This piece carries the plunger's stops in a 100 µL pipette; the dose runs from the upper stop to the first stop, and the spacing of these two, once calibrated, may vary by 0.064 mm.

Heights in mm above the handle's mouth:
- 10: flange of the M18 x 1 tip cone, thread 9
- 21.5: retainer, 16 across, with two barbs, 3 wide and 17.1 across; digit rings, 15.4 across, to 57.6
- 27: upper stop for the 3 mm ejector rod's clip, 15.2 behind the axis
- 45.2: side window pane, 10.6 x 28, inside radius 9.1
- 58: upper stop, 8.4 bush on 4 mm rod
- 84: lower stop, which ends the blow-out, 13.4 sleeve (foot 10.3) and 13 spring
- 103.5 ± 1: first stop, the sleeve's top, held up by the spring against an M15 x 1 calibration nut, thread 8, 15.35 head to 125, friction ring squeezed to 15.6
- 122.5 to 124.2: handle's deck, hole 18.2, funnelled to 19.4 below; from the hole its top rises outward at 30°

Handle inside, at 30: 22.3 wide, 17.7 to the rear; above 62, 9.9.

50 N pushes up at 10, 35 N down at 84. Steam at 121 °C, ethanol; 20,000 yearly.

With only 0.064 mm to spend, I put the upper stop and the thread for the first stop's nut in one injection moulding of PPSU, which stays stiff in steam.

The bores narrow from both ends toward a 2.5 mm ledge at 58, where two unscrewing cores meet. The ledge stops the bush and guides the rod. Above it the outside is waisted to 12 mm; at the full 19.4 mm the wall would be nearly 6 mm thick and would sink.

A 45° shoulder seats in the deck's funnel on about 32 mm², so 50 N gives 1.6 MPa. Against the 35 N, two 8 mm wide claws reach 0.5 mm over the deck. The nut's head leaves them only 0.2 mm to spring inward, so they cannot let go.

A 3 mm flange wedges in the handle and keys the body. It also guides the ejector rod and stops its clip. Two eyes in the foot take the retainer's barbs, and a rebate takes the pane.

The model, in FreeCAD:

```python
"""Inner body. Two claws draw its shoulder into the deck's funnel. The calibration nut locks them; with that out, they let go."""

import FreeCAD as App
import Part
from FreeCAD import Vector
from math import radians, sin, sqrt, tan

DRAFT = 0.5
LEAN = tan(radians(DRAFT))
PLAY = 0.25
FRONT_X = -14
MOUTH_BACK = 19.6
GRIP_R, BACK_HALF, BACK_CROWN, BACK_CORNER, WALL = 13, 8.8, 0.8, 3.5, 1.6  # section and wall
WINDOW_H = 45.2
WINDOW_W = 6.8
WINDOW_L = 24.4
DECK_H = 122.5
DECK_T = 1.7
DECK_HOLE_R = 9.1
BODY_R, BODY_WAIST_R, BODY_FOOT_R, FOOT_H, FLANGE_H, FLANGE_T = 9.7, 6, 10.7, 10, 27, 3
LEDGE_H, LEDGE_T, SPRING_SEAT_H, BODY_TOP_H = 58, 2.5, 84, 126
CLAW_W, CLAW_L, CLAW_BARB, CLAW_SLOPE, TIGHT = 8, 10.5, 0.5, tan(radians(30)), 0.04  # claws and flange are drawn TIGHT into the handle
PANE_R, PANE_W, PANE_L = 9.1, 10.6, 28
RING_R = 7.7
RETAINER_H = 21.5
RETAINER_R = 8
ARM_W = 3
SLIT = 1.2
PITCH = 1
CONE_THREAD = 18
CONE_THREAD_L = 9
ROD_D = 4
FIRST_STOP_H = 103.5
SLEEVE_FLANGE_R = 6.7
NUT_THREAD = 15
NUT_THREAD_L = 8
TRIM = 1
FRICTION_BORE_R = 7.8
EJECTOR_X = 15.2
EJECTOR_D = 3
CENTRE_X = FRONT_X + GRIP_R
DECK_TOP_H = DECK_H + DECK_T
CONE_THREAD_H = FOOT_H + CONE_THREAD_L + PITCH
NUT_THREAD_H = FIRST_STOP_H - TRIM - PITCH
NUT_SEAT_H = FIRST_STOP_H + NUT_THREAD_L - TRIM


def outline(*points):
    """A closed outline on XZ, the half section (r, z) of a round piece. A third number rounds that corner."""
    spots = [Vector(point[0], 0, point[1]) for point in points]
    corners = []
    for i, point in enumerate(points):
        corner = spots[i]
        if len(point) == 2:
            corners.append((corner,))
            continue
        radius = point[2]
        back = (spots[i - 1] - corner).normalize()
        ahead = (spots[(i + 1) % len(spots)] - corner).normalize()
        half = back.getAngle(ahead) / 2
        reach = radius / tan(half)
        middle = corner + (back + ahead).normalize() * (radius / sin(half) - radius)
        corners.append((corner + back * reach, middle, corner + ahead * reach))
    edges = []
    for i, corner in enumerate(corners):
        edges.append(Part.LineSegment(corners[i - 1][-1], corner[0]).toShape())
        if len(corner) == 3:
            edges.append(Part.Arc(*corner).toShape())
    return Part.Face(Part.Wire(edges))


def revolved(face):
    return face.revolve(Vector(0, 0, 0), Vector(0, 0, 1), 360)


def rectangle(width, height, radius=0):
    """A rectangle on XZ, centred on the origin."""
    x, z = width / 2, height / 2
    rounding = (radius,) if radius else ()
    return outline(*[corner + rounding for corner in ((-x, -z), (x, -z), (x, z), (-x, z))])


def tapered_block(width, height, depth, radius=0):
    """A block from XZ along y that narrows by 1 degree a side."""
    inset = abs(depth) * tan(radians(1))
    start = rectangle(width, height, radius).OuterWire
    end = rectangle(width - 2 * inset, height - 2 * inset, radius - inset if radius else 0).OuterWire
    return Part.makeLoft([start, end.translated(Vector(0, depth, 0))], True, True)


def arc_middle(centre, radius, start, end):
    return centre + ((start - centre) + (end - centre)).normalize() * radius


def grip_section(back, h, inset=0):
    """The handle's egg: a round front, long flanks and a crowned back."""
    r, x, y = GRIP_R - inset, back - BACK_CROWN - 0.9 * inset, BACK_HALF - 0.7 * inset
    corner_r = BACK_CORNER - inset
    # Flank, tangent to the front
    drop = r - y
    flank_r = ((x - CENTRE_X) ** 2 + drop ** 2) / (2 * drop)
    flank = Vector(CENTRE_X, r - flank_r, h)
    # Crown
    rise = back - inset - x
    crown_r = (y ** 2 + rise ** 2) / (2 * rise)
    crown = Vector(back - inset - crown_r, 0, h)
    # Rounded corner, tangent to both
    span = (crown - flank).Length
    along = (crown - flank).normalize()
    across = Vector(along.y, -along.x, 0)
    a = ((flank_r - corner_r) ** 2 - (crown_r - corner_r) ** 2 + span ** 2) / (2 * span)
    corner = flank + along * a + across * sqrt((flank_r - corner_r) ** 2 - a ** 2)
    start = Vector(CENTRE_X, r, h)
    flank_end = flank + (corner - flank).normalize() * flank_r
    crown_end = crown + (corner - crown).normalize() * crown_r
    left = [
        start,
        arc_middle(flank, flank_r, start, flank_end),
        flank_end,
        arc_middle(corner, corner_r, flank_end, crown_end),
        crown_end,
    ]
    right = [Vector(p.x, -p.y, p.z) for p in left]
    arcs = [
        Part.Arc(left[0], Vector(CENTRE_X - r, 0, h), right[0]),
        Part.Arc(right[0], right[1], right[2]),
        Part.Arc(right[2], right[3], right[4]),
        Part.Arc(right[4], Vector(back - inset, 0, h), left[4]),
        Part.Arc(left[4], left[3], left[2]),
        Part.Arc(left[2], left[1], left[0]),
    ]
    return Part.Face(Part.Wire([arc.toShape() for arc in arcs]))


def body_bore():
    """The inner body's bore (r, h), from its foot to its top."""
    ledge_top, guide_r, waist_r, sleeve_r = LEDGE_H + LEDGE_T, (ROD_D + PLAY) / 2, BODY_WAIST_R - 2, SLEEVE_FLANGE_R + 0.1
    return [
        (CONE_THREAD / 2, FOOT_H), (CONE_THREAD / 2, CONE_THREAD_H),  # takes the tip cone
        (RETAINER_R + 0.15, CONE_THREAD_H), (RING_R + 0.1, LEDGE_H),  # retainer and rings
        (guide_r, LEDGE_H), (guide_r, ledge_top), (waist_r - 0.3, ledge_top, 0.8), (waist_r, SPRING_SEAT_H),  # upper stop and rod
        (sleeve_r, SPRING_SEAT_H), (sleeve_r + 0.2, NUT_THREAD_H),  # blow-out spring and sleeve
        (NUT_THREAD / 2, NUT_THREAD_H), (NUT_THREAD / 2, NUT_SEAT_H),  # calibration nut
        (FRICTION_BORE_R - 0.03, NUT_SEAT_H), (FRICTION_BORE_R + 0.1, BODY_TOP_H - 0.8), (FRICTION_BORE_R + 0.35, BODY_TOP_H),  # friction ring
    ]


def pane_blank(play=0):
    blank = rectangle(PANE_W + 2 * play, PANE_L + 2 * play, 1).extrude(Vector(0, -GRIP_R, 0))
    return blank.cut(Part.makeCylinder(PANE_R, 2 * PANE_L, Vector(0, 0, -PANE_L)))


neck_r, barb_r, ledge_top, guide_r = DECK_HOLE_R - 0.05, DECK_HOLE_R + CLAW_BARB, LEDGE_H + LEDGE_T, (EJECTOR_D + PLAY) / 2
crest = DECK_TOP_H + CLAW_BARB * CLAW_SLOPE - TIGHT
neck = [(neck_r - 0.25, BODY_TOP_H), (neck_r, BODY_TOP_H - 0.8), (neck_r, DECK_H + BODY_R - neck_r), (BODY_R, DECK_H)]
waist = [(BODY_R, SPRING_SEAT_H), (BODY_WAIST_R, SPRING_SEAT_H - 3, 1.5), (BODY_WAIST_R, ledge_top + 1, 1.5), (BODY_R, ledge_top - 0.5)]

claws = revolved(outline((barb_r - 1, crest - CLAW_SLOPE), (barb_r, crest), (barb_r, crest + 0.25), neck[0]))
claws = claws.common(Part.makeBox(CLAW_W, 3 * BODY_R, BODY_TOP_H, Vector(-CLAW_W / 2, -1.5 * BODY_R, 0)))
body = revolved(outline(*body_bore(), *neck, *waist, (BODY_R, CONE_THREAD_H + 6), (BODY_FOOT_R, CONE_THREAD_H + 1), (BODY_FOOT_R, FOOT_H)))
body = body.fuse(claws).removeSplitter()
for x in (-(CLAW_W + SLIT) / 2, (CLAW_W + SLIT) / 2):
    body = body.cut(Part.makeBox(SLIT, 3 * BODY_R, 2 * CLAW_L, Vector(x - SLIT / 2, -1.5 * BODY_R, BODY_TOP_H - CLAW_L)))

# The flange wedges in the handle, guides the ejector rod and stops its clip; its flat takes the gate
flange = grip_section(MOUTH_BACK, FLANGE_H, WALL + (FLANGE_H + FLANGE_T) * LEAN - TIGHT).extrude(Vector(0, 0, FLANGE_T))
flat_x = FRONT_X + WALL + 0.6
flange = flange.cut(Part.makeBox(GRIP_R, 4 * GRIP_R, 3 * FLANGE_T, Vector(flat_x - GRIP_R, -2 * GRIP_R, FLANGE_H - FLANGE_T)))
flange = flange.cut(Part.makeCylinder(BODY_R - 1, FLANGE_T, Vector(0, 0, FLANGE_H)))
body = body.fuse(flange).removeSplitter()
ejector = Vector(EJECTOR_X, 0, FLANGE_H)
body = body.cut(Part.makeCylinder(guide_r, FLANGE_T, ejector))
body = body.cut(Part.makeCone(guide_r + 0.25, guide_r, 0.6, ejector))

# The opening, and the window's rebate round it
opening = tapered_block(WINDOW_W + 1.6, WINDOW_L + 1.6, 4, 0.7)
body = body.cut(opening.translated(Vector(0, -BODY_R, WINDOW_H - 0.4)))
body = body.cut(pane_blank(0.05).translated(Vector(0, 0, WINDOW_H)))

# Two eyes for the retainer's barbs
for side in (1, -1):
    eye = tapered_block(ARM_W + 0.4, ARM_W, side * 3)
    body = body.cut(eye.translated(Vector(0, -side * BODY_FOOT_R, RETAINER_H - 0.04 + ARM_W / 2)))

result = body.removeSplitter()
Part.show(result)
```
